- Function: holds the protective window in front of a drone camera's lens and finishes the housing's front.
- Datum: the housing's flat front face, depths negative inward, in mm.
- The housing has a 22 mm bore, 3.5 deep. The flat round it is 28 wide.
- Window: glass, 20 across, 0.8 thick, bonded.
- Lens: barrel 14 across, ending at -2.6. The glass bulges to -2.2 and its edge, 9.9 across, lies at -3.5.
- Rays that leave this edge at up to 45° outward must pass.
- The joint must keep dust out. The front may touch the ground in a bad landing.
- 150 a year.

The window has to sit square and central over the lens, so I turn the bezel from 6061-T6, in two chuckings. The spigot comes first and then serves to hold the piece for the front.

The spigot is 21.94 mm across in the 22 mm bore, which leaves 0.03 a side for adhesive. A 26 mm flange covers the joint and stays on the housing's flat.

The window lies on a ledge at -1, with 1 mm of glass supported all round and 1.2 mm of air over the lens. Its outer face is 1.4 mm behind the bezel's front edge, so flat ground meets metal first.

Inside, the bore opens in steps from 14.4 to 18 mm, then flares to 23.2 at the front. From the lens's edge this passes rays up to about 54° outward, against the 45° asked.

The model, in CadQuery:

```python
"""Lens bezel. z points outward along the lens's axis; the housing's flat front face, the brief's datum, lies at z = 17."""

import cadquery as cq

HEAD_FACE = 17
HEAD_CEILING = 13.5
BEZEL_D, BEZEL_SEAT, BEZEL_RISE, WINDOW_D = 26, 22, 1.2, 20


def turned(profile):
    """Revolves (radius, height) corners about z."""
    return cq.Workplane("XZ").polyline(profile).close().revolve(360, (0, 0), (0, 1))


WINDOW_Z, WINDOW_T = HEAD_FACE - 1, 0.8
BEZEL_R, BEZEL_TOP = BEZEL_SEAT / 2 - 0.03, HEAD_FACE + BEZEL_RISE
BEZEL_OUTSIDE = [(BEZEL_R - 0.3, HEAD_CEILING), (BEZEL_R, HEAD_CEILING + 0.3), (BEZEL_R, HEAD_FACE), (BEZEL_D / 2, HEAD_FACE), (BEZEL_D / 2, BEZEL_TOP - 0.4), (BEZEL_D / 2 - 0.4, BEZEL_TOP)]
BEZEL_INSIDE = [(11.6, BEZEL_TOP), (WINDOW_D / 2 + 0.1, WINDOW_Z + WINDOW_T), (WINDOW_D / 2 + 0.1, WINDOW_Z), (9, WINDOW_Z), (9, WINDOW_Z - 0.7),
                (8.1, WINDOW_Z - 0.7), (8.1, WINDOW_Z - 1.4), (7.2, WINDOW_Z - 1.4), (7.2, HEAD_CEILING)]

result = turned(BEZEL_OUTSIDE + BEZEL_INSIDE)
```
